We need a joint between the landing gear's cross bar and a rear leg on a spraying drone. Two identical pieces close round the tubes from either side; please design that piece.

Datum is the point where the tube axes cross, at right angles. The leg is a 20 mm tube that runs straight through. The bar is an 18 mm tube that starts 12 mm from the leg's axis. Neither tube may be drilled, since both are thin and highly stressed on landing.

The bar stops the legs from spreading. Count on 275 N along it. A quarter of a 53 kg aircraft on one foot, with a friction coefficient of one, gives 130 N sideways at the ground. The bar meets the leg 214 mm up and the frame holds the leg 407 mm up, so the bar takes 130 × 407 / 193. The joint sees mud, pesticide and washing. We need 8,000 pieces a year.

The tubes can't be drilled, so the joint grips the leg and is glued to the bar. Each piece is half a tee with two half-round channels, 20 and 18.2 mm across, and 3 mm of wall round them. Its flange starts 0.2 mm above the tube axes. Two pieces therefore leave a 0.4 mm gap, and the screws squeeze the leg before the flanges meet.

The branch reaches 41.5 mm from the leg's axis and holds 29.5 mm of the bar. Three M3 screws surround the crossing: one behind the leg and one in each corner beside the bar. The clamp is then pulled from both sides of each tube.

A grip alone is too weak for the bar, even in a channel of 18 mm. The 3 mm flange bears about 300 N a screw for long. By moments about the leg, that presses the bar with 300 × (2 × 17.5 − 17) / 26.8 = 200 N. At a friction coefficient of 0.2 its two sides hold 80 N, where 275 N is needed. So the bar is bonded into both halves with toughened epoxy, and its channel is 0.2 mm wider than the bar to make room for the glue. Over some 1,600 mm² the glue carries only 0.17 MPa. Bar and channels are roughened and degreased first, and the screws hold the halves while the glue sets. The joint then no longer opens: to change a leg, the bar is sawn through and replaced together with its joints.

I injection mould it in glass-filled nylon, which doesn't corrode against aluminium. It creeps under the screws, so their squeeze fades; they keep the halves closed on the leg, and the glue holds the bar. The channels open at the flange, so the tool needs no slides. The shape is symmetrical about the bar, so one cavity makes both halves.

The model, in CadQuery:

```python
"""Tee half."""

import cadquery as cq

CLEAR = {3: 3.4, 4: 4.5, 5: 5.5, 6: 6.6}  # ISO 273

DRAFT = 1
SKID_D = 20
BAR_D = 18
BAR_CHANNEL = BAR_D + 0.2  # the bar is bonded in, with 0.1 of glue all round
TEE_HALF, TEE_REACH, TEE_T, TEE_GAP, TEE_BOLTS = 26, 42, 3, 0.2, [(0, -17), (16.5, 17.5), (-16.5, 17.5)]

half = [(13, TEE_REACH - 0.5), (TEE_HALF - 0.5, 17), (TEE_HALF - 0.5, -14), (5, -23)]
corners = [(-x, y) for x, y in half] + half[::-1]
outline = (
    cq.Sketch()
    .polygon([*corners, corners[0]])
    .vertices(">>Y[-3]")
    .fillet(2)
    .reset()
    .vertices("<Y or >>Y[-2]")
    .fillet(5)
    .reset()
)
envelope = (
    cq.Workplane("XY", origin=(0, 0, TEE_GAP))
    .placeSketch(outline)
    .extrude(15 - TEE_GAP, taper=DRAFT)
)

skid = cq.Workplane("YZ").circle(SKID_D / 2).extrude(TEE_HALF, both=True)
bar = cq.Workplane("XZ").circle(BAR_CHANNEL / 2).extrude(-TEE_REACH)
bolts = cq.Workplane("XY").pushPoints(TEE_BOLTS).circle(CLEAR[3] / 2).extrude(15)

tee = (
    cq.Workplane("YZ")
    .circle(SKID_D / 2 + TEE_T)
    .extrude(TEE_HALF, both=True)
    .union(cq.Workplane("XZ").circle(BAR_CHANNEL / 2 + TEE_T).extrude(-TEE_REACH))
    .union(cq.Workplane("XY", origin=(0, 0, TEE_GAP)).rect(80, 100).extrude(TEE_T))
    .intersect(envelope)
    .cut(skid)
    .cut(bar)
    .cut(bolts)
)

result = tee
```
